Under each rotor of a spraying drone a box of electronics, open below, needs a sealed bottom; measure from the rotor's axis, x outward along the arm. The box's opening runs from x = −73 to 41 and y = ±27 and its rim is 2.1 mm wide, with M3 threads at (−49, ±22), and a flat saddle 56 mm wide, from x = −38 to 50, presses the closure up against it with four M4 motor screws that pass at (±22.5, ±23). All six screws enter the box through bosses that end level with the rim. At (26, 0) the cables leave through a standard sealing grommet, but first their plug, which needs 23 mm, has to pass; pesticide and wash water strike from below, and four per aircraft make 6,000 a year.

A flat sheet is enough, because the saddle backs most of it and the motor screws clamp it. It measures 118 × 58 mm, which covers the rim and stays just inside its edge. The rim carries a bead of liquid gasket. All six screw holes lie inside the rim, so each boss gets a closed ring of the same gasket round its hole; without it, water that creeps up along a screw would run into the box.

The inboard end hangs past the saddle with nothing beneath it, so the two M3 screws at x = −49 hold it up there. The other four holes are 4.5 mm and only let the motor screws by.

For the cables I make one 25 mm hole. The plug goes through it bare, then the grommet closes it, and a damaged controller can come out without cutting its leads. A thickness of 1.5 mm is one that standard grommets grip.

At 6,000 a year a compound die pays: it pierces all seven holes and blanks the outline in one stroke, so holes and edge stay true to each other. The sheet is 5052-H32, painted against the chemicals.

The model, in CadQuery:

```python
"""Controller lid."""

import cadquery as cq

MOTOR_SCREWS = [(x, y) for x in (-22.5, 22.5) for y in (-23, 23)]
LEAD_X = 26
BOX_FROM = -77
BOX_TO = 45
BOX_W = 62
LID_T = 1.5
BOX_ROUND = 6
LID_IN = 2
LID_SCREWS = [(-49, -22), (-49, 22)]
LID_GROMMET_HOLE = 25
CLEAR = {3: 3.4, 4: 4.5, 5: 5.5, 6: 6.6}

result = (
    cq.Workplane("XY", origin=((BOX_FROM + BOX_TO) / 2, 0, 0))
    .rect(BOX_TO - BOX_FROM - 2 * LID_IN, BOX_W - 2 * LID_IN)
    .extrude(LID_T)
    .edges("|Z")
    .fillet(BOX_ROUND - LID_IN)
)

holes = (
    cq.Workplane("XY")
    .pushPoints(MOTOR_SCREWS)
    .circle(CLEAR[4] / 2)
    .pushPoints(LID_SCREWS)
    .circle(CLEAR[3] / 2)
    .extrude(LID_T)
    .union(cq.Workplane("XY").center(LEAD_X, 0).circle(LID_GROMMET_HOLE / 2).extrude(LID_T))
)

result = result.cut(holes)
```
